- Carries the rubber buffer that ends the downward travel of a motor-driven arm inside a steel column.
- Buffer: 15 mm across, 20 mm long, standing upright, with an M4 thread in its base. Its axis is 44 mm in front of the column's flat back plate.
- Seen from the front, a moving plate passes 26 mm left of that axis. The back plate's bend begins 24 mm to the right.
- Load: 600 N straight down, when the drive runs into the stop at its peak force of 500 N with the arm's weight on top.
- Dry inside the column, some grease.
- 200 a year.

A short shelf is enough: 6.35 mm 304 plate, laser-cut flat and welded edge-on to the back plate.

Bending at the weld decides the size. 600 N at 44 mm is 26.4 N m. The root is 37 mm wide, so its modulus is 37 × 6.35² / 6 = 249 mm³ and the stress about 106 MPa. That is acceptable for a stop met only when the end switch has failed.

The room is uneven, and so is the root. It reaches 14 mm to the left of the buffer's axis, 12 mm short of the moving plate, and 23 mm to the right, where it ends just before the bend and still welds to flat metal. Toward the front the lug narrows to 24 mm, which still carries the whole buffer.

A 4.5 mm hole takes the buffer's screw from below.

The model, in build123d:

```python
"""Buffer lug. The origin lies off the part: the back plate's front face is at y = -134.76, and the buffer's axis at x = -272, y = -179.
z points up, x to the right as seen from the front, and y to the back."""

import math
from build123d import *

UP = (0, 0, 1)
DOWN = (0, 0, -1)
RIGHT = (1, 0, 0)
BACK = (0, 1, 0)
ADD, CUT = Mode.ADD, Mode.SUBTRACT


def at(point, way=UP, x=None):
    """A place whose z points along way; a screw's head lies on that side."""
    return Location(Plane(origin=point, z_dir=way, x_dir=x or (BACK if abs(Vector(way).X) > 0.95 else RIGHT)))


def behind(places, depth):
    """Places for nuts on the far side of a wall."""
    return [p * at((0, 0, -depth), DOWN) for p in places]


G18 = 1.21
P5 = 4.76
P6 = 6.35
CLEAR = {3: 3.4, 4: 4.5, 5: 5.5, 6: 6.6, 8: 9, 10: 11}
BUFFER_LONG = 20
COL_BACK = -130
COL_Z = (10, 972)
COL_TOP = COL_Z[1] - G18
SPINE_Y = COL_BACK - P5
LIFT = 600
NECK = (30, 50)
NECK_TOP = COL_TOP - P6 - BUFFER_LONG
BUFFER_LUG_Z, Y_BUFFER = NECK_TOP - NECK[1] - LIFT - BUFFER_LONG - P6, (-272, -179)
Y_BUFFERS = [at((*Y_BUFFER, BUFFER_LUG_Z + P6)), at((*Y_BUFFER, COL_TOP - P6), DOWN)]
Y_BUFFER_SCREWS = behind(Y_BUFFERS, P6)


def shape(corners):
    """A face through corners (u, v); a third number rounds that corner."""
    points, runs = [Vector(*c[:2]) for c in corners], []
    for k, (corner, p) in enumerate(zip(corners, points)):
        a, b = (points[k - 1] - p).normalized(), (points[(k + 1) % len(points)] - p).normalized()
        if len(corner) > 2 and corner[2]:
            half = math.radians(a.get_angle(b)) / 2
            reach = corner[2] / math.tan(half)
            runs.append((p + a * reach, p + (a + b).normalized() * corner[2] * (1 / math.sin(half) - 1), p + b * reach))
        else:
            runs.append((p,))
    edges = []
    for run, after in zip(runs, runs[1:] + runs[:1]):
        edges += [Edge.make_three_point_arc(*run)] if len(run) > 1 else []
        edges += [Edge.make_line(run[-1], after[0])] if (run[-1] - after[0]).length > 1e-6 else []
    return Face(Wire(edges))


def prism(plane, corners, start, end, mode=ADD):
    """Sketches corners on plane and extrudes them from start to end."""
    with BuildSketch(Plane(plane).offset(start) if isinstance(plane, Location) else plane.offset(start)) as sketch:
        add(shape(corners))
    extrude(sketch.sketch, amount=end - start, mode=mode)


def along_z(corners, z0, z1, mode=ADD):
    prism(Plane.XY, corners, z0, z1, mode)


def rounds(places, d, z0, z1, mode=ADD):
    """A cylinder from z0 to z1 at each place, or at each (x, y)."""
    with Locations(*[(p if isinstance(p, Location) else Pos(*p)) * Pos(0, 0, (z0 + z1) / 2) for p in places]):
        Cylinder(d / 2, abs(z1 - z0), mode=mode)


def holes(places, d, depth, start=0):
    rounds(places, d, -start - depth, -start, CUT)


x, y = Y_BUFFER
with BuildPart() as lug:
    along_z([(x - 14, SPINE_Y), (x - 12, y - 9, 5), (x + 12, y - 9, 5), (x + 23, SPINE_Y)], BUFFER_LUG_Z, BUFFER_LUG_Z + P6)
    holes(Y_BUFFER_SCREWS[:1], CLEAR[4], P6)

result = lug.part
```
